The part closes the front of a robot's elbow housing and carries the reducer that rolls the forearm. Looking forward along the roll axis, which is the origin, with the first figure to the right and the second up, the housing's face has M5 threads at (-45, ±22), (38, ±39) and (103, ±32) mm and 5 mm dowels at (70, 39) and (-32, -37). The reducer's body is 64 mm across; its flange, 82 x 7 mm, seats 8 mm ahead of that face with twelve M3 screws on a 74 mm circle, the first 11° above the horizontal on the right. The forearm turns 24 mm ahead of the face. Its flat cover, 87.8 mm from the axis, must touch a loose 4 mm pin to set the joint's zero. Hard braking loads the seat with 100 N m of bending. It meets coolant, and 1,500 are needed yearly.

Bending is what loads this case: 100 N m pulls the worst reducer screw with 4 x 100 / (12 x 0.074) = 450 N, which an M3 in 8 mm of aluminium thread can hold. So A356 is enough, and with every hollow open to front or back it comes from a simple gravity die.

It is 20 mm thick and stays 4 mm clear of the forearm. The reducer's flange sits in an 83 mm recess 12 mm deep, so the screw heads don't stand out.

The six M5 heads lie in notches at the rim, cut 25 mm wide and 7.5 mm deep, where a key reaches them easily until the forearm is on. The forearm hides the four nearest the axis, so it must come off before the case does. A pocket beside the reducer leaves an 8 mm wall and saves metal. One dowel hole is round, the other a slot. The zero pin's reamed hole lies 37 mm above the axis and 89.8 mm to its right: the cover's 87.8 plus half the pin.

The part in CadQuery (millimetres):

```python
"""Roll case. The roll axis lies at y = 0, z = 75, with y to the right and z up; the housing's face is at x = -48, and the forearm lies toward -x."""

import math
import cadquery as cq

J4_RISE = 75
ZERO_PIN = 4  # diameter of the loose pin that sets the zero of the roll joint, J4
DRAFT, POCKET_DRAFT = 2, 3  # cast walls lean away from their parting
STOCK = 2  # on machined faces of castings
LEAD_IN = 0.5
PLAY = 0.04  # off a pilot's diameter
DOWEL, DOWEL_DEPTH, DOWEL_FLOAT = 5, 7, 1.5  # its hole in the piece that is put on; its travel in a slot
GASKET = 0.8
SCREW_CLEARANCE = 5.5
REDUCER_OD, REDUCER_PCD, REDUCER_SCREW, REDUCER_BODY = 82, 74, 3, 64
FLANGE_SCREWS = 12


def both(points):
    """The points, and their mirror images across the first axis."""
    return [*points, *[(u, -v) for u, v in reversed(points)]]


def oblong(u0, u1, v0, v1, r):
    return [(u0 + r, v0 + r, r), (u1 - r, v0 + r, r), (u1 - r, v1 - r, r), (u0 + r, v1 - r, r)]


def at_x(x):
    return cq.Workplane("YZ", origin=(x, 0, 0))


def outline(corners, x, inset=0.0):
    """The wire of a band that is laid anticlockwise round circles (u, v, r)."""
    normals, arcs = [], []
    for a, b in zip(corners, corners[1:] + corners[:1]):
        normals.append(math.atan2(b[1] - a[1], b[0] - a[0]) - math.acos((a[2] - b[2]) / math.dist(a[:2], b[:2])))
    for (u, v, r), start, end in zip(corners, normals[-1:] + normals, normals):
        turn = (end - start) % math.tau
        radius = r - inset
        arcs.append([(u + radius * math.cos(start + turn * k), v + radius * math.sin(start + turn * k)) for k in (0, 0.5, 1)])
    band = at_x(x).moveTo(*arcs[0][0]).threePointArc(*arcs[0][1:])
    for start, middle, end in arcs[1:]:
        band = band.lineTo(*start).threePointArc(middle, end)
    return band.close().val()


def drafted(corners, low, high, parting, draft, inset=0.0, edge=3):
    """A body from low to high along x that narrows away from the parting; edge: the radius at its low end."""
    lean = math.tan(math.radians(draft))
    sections = [outline(corners, x, inset + abs(x - parting) * lean) for x in (low, high)]
    body = cq.Workplane(obj=cq.Solid.makeLoft(sections, True))
    return body.faces("<X").edges().fillet(edge)


ELBOW_FRONT = -48
ROLL_CASE_FACE = -68
J4_SEAT = -56
J4_ON_ELBOW = (0, J4_RISE)
J4_MOTOR_ANGLE = -4  # turns the reducer's screws: the motor on its back lies a little below the axis, to clear the housing's sloping roof
FOREARM_HALF, FOREARM_CROWN = 78, 9
COVER_TOP = FOREARM_HALF + GASKET + FOREARM_CROWN
ROLL_CASE = [(-45, 36, 8), (106, 36, 8), (102, 109, 12), (-31, 113, 8), (-45, 99, 8)]
ROLL_CASE_SCREWS = [(y, J4_RISE + z) for y, z in both([(-45, 22), (38, 39), (103, 32)])]
ROLL_CASE_NOTCHES = [(y, J4_RISE + z) for y, z in both([(-52, 25), (38, 46.5), (108, 38)])]  # the heads lie in notches of the rim
ROLL_CASE_DOWELS = [(70, J4_RISE + 39), (-32, J4_RISE - 37)]
ROLL_CASE_POCKET = oblong(48, 97, J4_RISE - 31, J4_RISE + 31, 10)

# The casting, with its rear face machined
rim = ELBOW_FRONT + STOCK
case = drafted(ROLL_CASE, ROLL_CASE_FACE, ELBOW_FRONT, rim, DRAFT, inset=-1)
case = case.cut(drafted(ROLL_CASE_POCKET, ROLL_CASE_FACE + 8, rim + 1, rim + 1, POCKET_DRAFT))

# The reducer's seat and bore
seat_r, bore_r = (REDUCER_OD + 1) / 2, REDUCER_BODY / 2
seat_and_bore = (
    cq.Workplane("XY", origin=(0, *J4_ON_ELBOW))
    .polyline([
        (ROLL_CASE_FACE, 0),
        (ROLL_CASE_FACE, seat_r),
        (J4_SEAT, seat_r),
        (J4_SEAT, bore_r + LEAD_IN),
        (J4_SEAT + LEAD_IN, bore_r),
        (ELBOW_FRONT + 0.5, bore_r),
        (ELBOW_FRONT + 0.5, 0),
    ])
    .close()
    .revolve(360, (0, 0), (1, 0))
)
case = case.cut(seat_and_bore)
case = case.cut(
    at_x(J4_SEAT)
    .center(*J4_ON_ELBOW)
    .polarArray(REDUCER_PCD / 2, 15 + J4_MOTOR_ANGLE, 360, FLANGE_SCREWS)
    .circle(REDUCER_SCREW / 2)
    .extrude(ELBOW_FRONT - J4_SEAT)
)

# Screws, and the notches for their heads
case = case.cut(
    at_x(ROLL_CASE_FACE).pushPoints(ROLL_CASE_SCREWS).circle(SCREW_CLEARANCE / 2).extrude(ELBOW_FRONT - ROLL_CASE_FACE)
)
case = case.cut(at_x(ROLL_CASE_FACE).pushPoints(ROLL_CASE_NOTCHES).circle(25 / 2).extrude(7.5))

# The forearm's cover meets the zero pin
case = case.cut(
    at_x(ROLL_CASE_FACE).center(COVER_TOP + ZERO_PIN / 2, J4_RISE + 37).circle(ZERO_PIN / 2).extrude(8)
)

# One dowel places the case; the slot only clocks it, and points at that dowel
slot_spot, dowel_spot = ROLL_CASE_DOWELS
slot_angle = math.degrees(math.atan2(dowel_spot[1] - slot_spot[1], dowel_spot[0] - slot_spot[0]))
slot_width = DOWEL + PLAY / 2
case = case.cut(at_x(ELBOW_FRONT).center(*dowel_spot).circle(DOWEL / 2).extrude(-DOWEL_DEPTH))
case = case.cut(
    at_x(ELBOW_FRONT)
    .center(*slot_spot)
    .slot2D(DOWEL_FLOAT + slot_width, slot_width, slot_angle)
    .extrude(-DOWEL_DEPTH)
)

result = case
```
